This carriage runs under a printer's 235 mm square bed. Datum: rail centre and bed centre; x right, y rear.

The rail is 40 x 20. Four 24 mm V-wheels run at x ±30 on M5 axles; their spacers seat your part 20.5 above the rail's centre. The right-hand spacers are eccentric, with a 7.1 spigot and 0.6 throw. At the front of travel a bracket's corner stands at x ±22, y -31; at the rear, one at x -22, y 66. There your part must also press a home switch's lever back to y 59; the lever's tip is at x 10, 15 above the rail's centre.

Four M4 bed screws pass on a 170 square, with springs above and 42 mm hand wheels below. A 6 mm belt lies at x 0, 13.6 above the rail's centre; each end has a ferrule 7.6 x 3 and pulls with up to 44 N. A 6 mm cable comes from the rear at x -64 to a joint at y 60, which mustn't flex.

A 10 N print may sit 110 off centre. 3,000 a year.

The part links four far corners, four wheels and a belt, and it is accelerated all day. So it is an X-shaped plate of 3 mm DC01, cut away between its arms, then folded and powder-coated.

The wheels sit at y -22 and 48. At the front of travel the wheels just reach the bracket's corner, 12.0 mm from their axle, so they can't go further forward. The 70 mm between the pairs steadies the bed. The print's 1.1 N m and its weight load the near side with 1,100 / 60 + 10 / 2 = 23 N, and lift the far one with 13 N. Left axle holes are 5.3 mm, close on the M5; the right ones are 7.2 mm for the eccentric spigots. Powder of 0.06 to 0.1 mm a side would close these to between 7.00 and 7.08 mm and keep the 7.1 mm spigots out, so both 7.2 mm holes are plugged while the part is coated.

A fin is folded down at each end for the belt, ending 0.7 mm above the rail. The rear one reaches out to x 15, so it presses the home switch too. Its 2.2 mm slit is open at the side, so the belt hooks in and the ferrule bears behind it. The slit starts only 3.3 mm from the bend, over the die's opening, and folding would pull it out of shape. So both slits are milled after folding, before the part is coated. A disc cutter enters from their open side and leaves their ends square. At the 20 mm wide root, 44 x 6.9 / (20 x 3² / 6) gives 10 MPa.

At the rear left a tongue has holes for two cable ties, which keep bending away from the joint.

The model, in build123d:

```python
"""Y carriage. The origin is the bed's centre at the plate's underside, 20.5 above the rail's centre.

DECK, RAIL_Z, Y_BELT_Z, Y_SLIT_Z and Y_CARRIAGE_Z are heights above the table that the printer stands on.
"""

import math
from build123d import *

DOWN = (0, 0, -1)
SIDES = (-1, 1)
CLEAR = {2: 2.4, 3: 3.4, 4: 4.5, 5: 5.5}
TIE_T = 1
TIE_HOLE = 3.5
BED_LOOM = 6
THIN, LIGHT, MEDIUM, PLATE, HEAVY = 1.2, 1.5, 2, 2.5, 3
BEND_R = {THIN: 1.2, LIGHT: 1.5, MEDIUM: 1.6, PLATE: 2, HEAVY: 2.5}
MODULE = 20
HALF = MODULE / 2
DECK = 46
WHEEL_RIB = 1
BEARING_625 = (5, 8.5, 16, 5)
HUB = WHEEL_RIB / 2 + BEARING_625[3]
TRACK = 10  # from a rail's face to the axle
AXLE_HOLE = 5.3  # close, so that the eccentrics keep their throw for the rails' tolerance
LONG_SPACER_L = 15
ECC_THROW = 0.6
ECC_HOLE = 7.2
WIDE_TRACK = MODULE + TRACK
Y_WHEEL_V = (-22, 48)  # front and rear pair, from the middle of the bed
BELT_PITCH, BELT_W, BELT_BACK, BELT_LAND, BELT_TOOTH, PULLEY_TEETH = 2, 6, 0.38, 0.26, 0.7, 20
PULLEY_R = PULLEY_TEETH * BELT_PITCH / (2 * math.pi)
BELT_T = BELT_BACK + BELT_LAND + BELT_TOOTH
BELT_MID = BELT_T / 2 - BELT_BACK  # from the pitch line to the middle of the belt
BELT_SLIT = 2.2
RAIL_Z = DECK + HALF
Y_BELT_Z = 63.5
Y_SLIT_Z = Y_BELT_Z + PULLEY_R - BELT_MID
BED_PITCH = 170
BED_SCREWS = [(a * BED_PITCH / 2, b * BED_PITCH / 2) for a in SIDES for b in SIDES]
Y_CARRIAGE_Z, Y_WAIST, Y_WHEEL_EDGE = RAIL_Z + HUB + LONG_SPACER_L, 72, 11
Y_BARS = [v + s * Y_WHEEL_EDGE for v, s in zip(Y_WHEEL_V, SIDES)]  # front and rear edge of the carriage, where the belt's ends are hooked
BED_LOOM_X = -64
BED_TIES_V = (98, 109)
TONGUE_W = 17
TONGUE_END = 116


def outline(*corners):
    """A face from its corners, (x, y) or (x, y, radius)."""
    with BuildSketch() as face:
        Polygon(*[c[:2] for c in corners], align=None)
        for x, y, radius in (c for c in corners if len(c) == 3):
            fillet(face.vertices().sort_by_distance((x, y, 0))[0], radius)
    return face.sketch


def span(x0, x1, y0, y1):
    """A rectangle between its four edges."""
    return outline((x0, y0), (x1, y0), (x1, y1), (x0, y1))


def holes(d, places):
    """Round holes in the sketch at hand."""
    with Locations(*places):
        Circle(d / 2, mode=Mode.SUBTRACT)


def setback(t, inside=90):
    """From the line where two outer faces of a sheet would meet to where the bend between them begins."""
    return (BEND_R[t] + t) / math.tan(math.radians(inside / 2))


def bend(start, end, one, other, t):
    """The bend between two panels whose outer faces would meet from start to end, and that run off along one and other."""
    start, one, other, r = Vector(start), Vector(one).normalized(), Vector(other).normalized(), BEND_R[t]
    inward, inside = (one + other).normalized(), one.get_angle(other)
    centre = start + inward * ((r + t) / math.sin(math.radians(inside / 2)))
    a, b = [(start + way * setback(t, inside) - centre).normalized() for way in (one, other)]
    with BuildPart() as corner:
        with BuildLine() as section:
            for radius in (r, r + t):
                ThreePointArc(centre + a * radius, centre - inward * radius, centre + b * radius)
            for way in (a, b):
                Line(centre + way * r, centre + way * (r + t))
        run = Vector(end) - start
        extrude(Face(section.wire()), amount=run.length, dir=run.normalized())
    return corner.part


t, r, hook, fin, low = HEAVY, setback(HEAVY), -5, 15, RAIL_Z + HALF + 0.7 - Y_CARRIAGE_Z
far, near, slit, (front, rear) = BED_PITCH / 2 + 9, BED_PITCH / 2 - 9, Y_SLIT_Z - Y_CARRIAGE_Z, Y_BARS
outer, inner = [-BED_LOOM_X - s * TONGUE_W / 2 for s in SIDES]
side = [(fin + t, front + r, 1), (fin + t, front, 1), (near - 26, front, 22), (near, -far, 8), (far, -far, 8), (Y_WAIST, -10, 40), (Y_WAIST, 45, 40), (far, far, 8)]
arm = [(near, far, 8), (near - 26, rear, 22)]
tongue = [(outer, far, 3), (outer, TONGUE_END, 4), (inner, TONGUE_END, 4), (inner, rear, 12)]  # on the left: the bed's loom is tied to it
notch = [(fin + t, rear, 1), (fin + t, rear - r, 1)]
with BuildPart() as carriage:
    with BuildSketch():
        add(outline(*side, *arm, *notch, *[(-x, y, radius) for x, y, radius in (side + tongue + notch)[::-1]]))
        holes(AXLE_HOLE, [(-WIDE_TRACK, v) for v in Y_WHEEL_V])
        holes(ECC_HOLE, [(WIDE_TRACK, v + ECC_THROW) for v in Y_WHEEL_V])  # plug both for coating: powder would keep the spigots out
        holes(CLEAR[4], BED_SCREWS)
        holes(TIE_HOLE, [(BED_LOOM_X + s * (BED_LOOM + TIE_T) / 2, v) for s in SIDES for v in BED_TIES_V])
    extrude(amount=t)
    for s, v in zip(SIDES, Y_BARS):  # a slit fin for each end of the belt
        add(bend((hook, v, t), (fin, v, t), (0, -s, 0), DOWN, t))
        with BuildSketch(Plane.XZ.offset(-v)):
            add(outline((hook, low), (fin, low, 2), (fin, t - r), (hook, t - r)))
            add(span(hook, BELT_W / 2 + 0.3, slit - BELT_SLIT / 2, slit + BELT_SLIT / 2), mode=Mode.SUBTRACT)  # mill after folding, before coating
        extrude(amount=s * t)

result = carriage.part
```
